Leads must cross the middle of a scissor lift without dropping into its moving crosshead. Use the lift's vertical axis as origin, x to the right and y forward. Two M5 pillars at x ±95, y 152 offer a seat 134 mm above the ground, and the crosshead moves underneath with its top at 125 mm.

Eight leads of 3 to 5 mm arrive from the left at x −140, between y 160 and 194. Four turn forward between x 52 and 66; the others continue to x 140 at y 154 to 174. Three more come from cameras and a sensor on the axis, running forward at x −26 to −43 from y 58. Room for those is only 47 mm either side of the axis, and a motor hangs down ahead of y 200. A hand may press on the support with 50 N. We need 500 a year, and no edge may cut a lead.

The leads follow two routes, so the support is a flat T-like plate that lies only under them. Laser-cut 5052-H32 of 3.04 mm needs no bends and keeps 9 mm above the moving crosshead.

The cross strip is 52 mm wide on the left, where eight leads lie side by side. Past x 30 it narrows to 32 mm, since half of them run off its edge there and turn forward. It ends at y 198, short of the hanging motor. An arm 32 mm wide reaches back to y 50 for the camera leads and stays within the gap beside the axis.

That arm is the weak place. A 50 N push at its tip gives 50 × 96 = 4,800 N mm at the root, and 4,800 / (32 × 3.04² / 6) is about 97 MPa, which 5052-H32 stands.

Six 5 mm holes take cable ties, four on the strip and two on the arm. The whole plate is tumbled, because a laser-cut edge would wear through a lead.

The model, in build123d:

```python
"""Cable shelf, drawn about the lift's axis. Its underside is z = 0, 134 mm above the ground."""

from build123d import *

SIDES = (1, -1)


def both(*points):
    """Each point and its twin across the centre line."""
    return [(s * x, y) for s in SIDES for x, y in points]


STRIP_T = 3.04
CLEAR = {3: 3.4, 4: 4.5, 5: 5.5, 6: 6.6, 8: 9, 10: 11}
TIE_HOLE_D = 5
SCISSOR_X = 95  # from the lift's axis to each pillar
SHELF_OUTLINE = [(-44, 50), (-12, 50), (-12, 146), (140, 146), (140, 178), (30, 178), (30, 198), (-140, 198), (-140, 146), (-44, 146)]
SHELF_POST_Y = 152
SHELF_TIE_HOLES = [(-20, 62), (-20, 128)] + both(*[(x, 153) for x in (60, 128)])


def holes(points, d, plane=Plane.XY, reach=400):
    """Through holes square to a plane."""
    with Locations(plane), Locations(*points):
        Cylinder(d / 2, reach, mode=Mode.SUBTRACT)


def profile(points, radius=0, plane=Plane.XY):
    """A sketch through corner points, anticlockwise, with its corners rounded."""
    with BuildSketch(plane, mode=Mode.PRIVATE) as outline:
        Polygon(*points, align=None)
        if radius:
            fillet(outline.vertices(), radius)
    return outline.sketch


with BuildPart() as shelf:
    extrude(profile(SHELF_OUTLINE, 6), amount=STRIP_T)
    holes(both((SCISSOR_X, SHELF_POST_Y)), CLEAR[5])
    holes(SHELF_TIE_HOLES, TIE_HOLE_D)

result = shelf.part
```
